Please design the hub that carries the stirring paddles in a grease tank. It sits on the upright main shaft, buried in grease, and turns at 35 rpm. Stirring takes 15 N m, and 30 when the grease is cold. Heights count from the shoulder on which the hub stands.

- **Shaft:** seat of 24, ending at height 38, with an M16 thread above it. A nut on a washer 40 across and 6 thick must clamp the hub against the shoulder.
- **Key:** 8 wide and 28 long with round ends, centred at height 20, standing 3 out of the shaft.
- **Two blades:** on opposite sides, each 46 x 4 in section, pitched at 35° and centred at height 17. They butt against the hub.
- **One scraper:** plate 10 thick, upright, butting from height 4 to 36 on a third side.

One per pump, 300 pumps a year.

Three plates have to be welded square to this hub, so it needs flat sides more than a round shape. A piece of 40 mm square bar offers them without milling. It is only faced, bored and broached. S235 welds readily, and the hub is zinc-plated after welding with its bore masked.

- **40 across:** a 46 x 4 blade pitched at 35° covers 46 × cos 35° + 4 × sin 35° = 40 of width, so its whole root lies on the flat.
- **40 high:** 2 more than the shaft's seat, so the nut clamps the hub and doesn't run up against the shaft. It also takes the scraper's full 32.
- **Keyway:** faces the one side that carries no plate, where 4.7 of wall is left.

Cold grease puts 30 N m / 12 mm = 2.5 kN on the key. Over 3 x 20 of straight flank that is 42 MPa, which mild steel bears easily. The bore is chamfered 0.8 at both ends.

The part in OpenSCAD (millimetres):

```openscad
// Paddle hub.

$fn = 96;

KEY_WIDTH = 8;  // DIN 6885
KEY_DEPTH = 3.3;  // in the hub
HUB_CHAMFER = 0.8;
PADDLE_HUB = 40;
PADDLE_BORE = 24;

eps = 0.01;


// A block between those faces.
module block(x0, x1, y0, y1, z0, z1) {
    translate([x0, y0, z0])
        cube([x1 - x0, y1 - y0, z1 - z0]);
}


module slab(w, h, z0, z1) {
    block(-w / 2, w / 2, -h / 2, h / 2, z0, z1);
}


// The bore with its chamfers and keyway, reaching eps beyond z0 and z1.
module keyed_bore(d, z0, z1) {
    r = d / 2;
    rotate_extrude()
        polygon([
            [0, z0 - eps],
            [r + HUB_CHAMFER + eps, z0 - eps],
            [r, z0 + HUB_CHAMFER],
            [r, z1 - HUB_CHAMFER],
            [r + HUB_CHAMFER + eps, z1 + eps],
            [0, z1 + eps]
        ]);
    block(0, r + KEY_DEPTH, -KEY_WIDTH / 2, KEY_WIDTH / 2, z0 - eps, z1 + eps);
}


difference() {
    slab(PADDLE_HUB, PADDLE_HUB, 0, PADDLE_HUB);
    keyed_bore(PADDLE_BORE, 0, PADDLE_HUB);
}
```
